- Holds a loop of webbing or rope, up to 14 mm thick, that pulls upward: a crane's sling, or a lashing over the load on the lid.
- Sits on the upright face of a rover's box. Height is measured from the wheel axle.
- Two M4 threads in the frame behind the face, one above the other at 203 and 128 mm. The hook shares them with the box's seam.
- The lid's top is at 222 mm. Nothing may stand above it.
- A damper swings past 33 mm in front of the face.
- Load: 1.03 kN upward, half the laden rover's weight doubled for jerks.
- Rain and mud; students handle it.
- 100 a year.

An upward pull suits a mouth that opens downward: the loop is drawn into the throat and can't slip off while it is taut. A slack loop can drop out, so every loop must be drawn tight and looked at before the rover leaves the ground. The mouth is 16 mm wide for the 14 mm rope, and the hook reaches 30 mm from the face.

Above the throat the arm is 7 mm high and 13 mm wide, with its lower edges rounded. With the load at the far end of the mouth, 1,030 N × 16 mm on 93 mm³ gives 177 MPa. 6061-T6 yields at about 240.

The pull presses the hook against the top edge of the face, 14.7 mm above the upper screw, and loads that screw with about 1.5 kN, which an M4 takes. The leg is 6 mm thick, so that both countersunk heads lie flush.

The hook's tip hangs in front of the upper screw. A 9.2 mm hole through it lets screw and key pass.

The outline is milled from one side, then the back is faced. A corner-rounding cutter takes one of the loop's two edges in each setting. The outline's corners are rounded or bevelled, and the hook is powder coated.

The loop bends over the arm's two lower edges, 13 mm apart. Left square, they can cut webbing or rope under load, so both are rounded to 3 mm along the whole throat, its corners included. This takes the arm's section from 106 to 93 mm³ and its stress from 155 to 177 MPa, still below yield.

The rounding runs on down the leg and the tip, since a sharp step would be left beside the loop if it stopped at the throat. It ends in a bevel at the foot and another at the tip. Beside the screws' heads it takes up to 0.17 mm off the leg's face, so the countersinks are 0.2 mm deeper than the heads need.

The part in FreeCAD (millimetres):

```python
"""Tie hook. Hook for a lifting or lashing strap; the origin is where its upper screw meets the box's face, 203 mm above the axle. x points away from the face, y up."""

import math

import FreeCAD as App
import Part
from FreeCAD import Vector

FACE_SCREW_Z = (203, 128, 70)
HOOK_REACH, HOOK_MOUTH, HOOK_TOP, HOOK_TIP = 30, 16, 221, 196
LEG_W, LEG_T, LEG_END = 13, 6, 8  # the leg's width and thickness, and its length past the lower screw
EDGE_R = 3  # on the edges over which the loop bends
BEVEL = EDGE_R + 0.5  # at the foot and the tip, where that rounding ends
HEAD_SUNK = 0.2  # keeps the screws' heads below the rounding
CLEAR = {3: 3.4, 4: 4.5, 5: 5.5, 6: 6.6, 8: 9}
SINK = 2.24  # ISO 10642 head, in diameters


def rounded(corners):
    """A face from corners (x, y) or (x, y, radius)."""
    points = [Vector(c[0], c[1], 0) for c in corners]
    bends = []  # start, middle and end of each corner
    for i, corner in enumerate(corners):
        p = points[i]
        if len(corner) == 2:
            bends.append((p, p, p))
            continue
        radius = corner[2]
        a = (points[i - 1] - p).normalize()
        b = (points[(i + 1) % len(points)] - p).normalize()
        half = a.getAngle(b) / 2
        reach = radius / math.tan(half)
        middle = p + (a + b).normalize() * (radius / math.sin(half) - radius)
        bends.append((p + a * reach, middle, p + b * reach))
    edges = []
    for i, (start, middle, end) in enumerate(bends):
        edges.append(Part.LineSegment(bends[i - 1][2], start).toShape())
        if len(corners[i]) == 3:
            edges.append(Part.Arc(start, middle, end).toShape())
    return Part.Face(Part.Wire(edges))


LEG_SCREWS = (0, FACE_SCREW_Z[1] - FACE_SCREW_Z[0])
HOOK_ACCESS = 9.2  # lets the upper screw through the hook's tip


def hook_outline():
    top, tip, foot = HOOK_TOP - FACE_SCREW_Z[0], HOOK_TIP - FACE_SCREW_Z[0], LEG_SCREWS[1] - LEG_END
    throat, mouth = top - 7, LEG_T + HOOK_MOUTH
    return rounded([(0, foot, 1), (LEG_T - BEVEL, foot), (LEG_T, foot + 3), (LEG_T, throat, 5), (mouth, throat, 5), (mouth, tip + BEVEL), (mouth + BEVEL, tip), (HOOK_REACH, tip, 2), (HOOK_REACH, top, 8), (0, top, 1)])


part = hook_outline().translated(Vector(0, 0, -LEG_W / 2)).extrude(Vector(0, 0, LEG_W))

# The arm's lower edges; the fillet follows the tangent edges on both sides, from the foot's bevel to the tip's
throat = HOOK_TOP - FACE_SCREW_Z[0] - 7
arm_edges = [
    e for e in part.Edges
    if abs(e.CenterOfMass.y - throat) < 1e-4 and abs(abs(e.CenterOfMass.z) - LEG_W / 2) < 1e-4
]
part = part.makeFillet(EDGE_R, arm_edges)

inward = Vector(-1, 0, 0)
part = part.cut(Part.makeCylinder(HOOK_ACCESS / 2, HOOK_REACH - LEG_T - HOOK_MOUTH + 1, Vector(HOOK_REACH, 0, 0), inward))
for y in LEG_SCREWS:
    head = Vector(LEG_T - HEAD_SUNK, y, 0)
    head_r = SINK * 4 / 2
    screw = Part.makeCylinder(CLEAR[4] / 2, LEG_T, head, inward).multiFuse([
        Part.makeCone(head_r, 0, head_r, head, inward),
        Part.makeCylinder(head_r, LEG_T, head, Vector(1, 0, 0)),
    ])
    part = part.cut(screw)

result = part.removeSplitter()
Part.show(result)
```
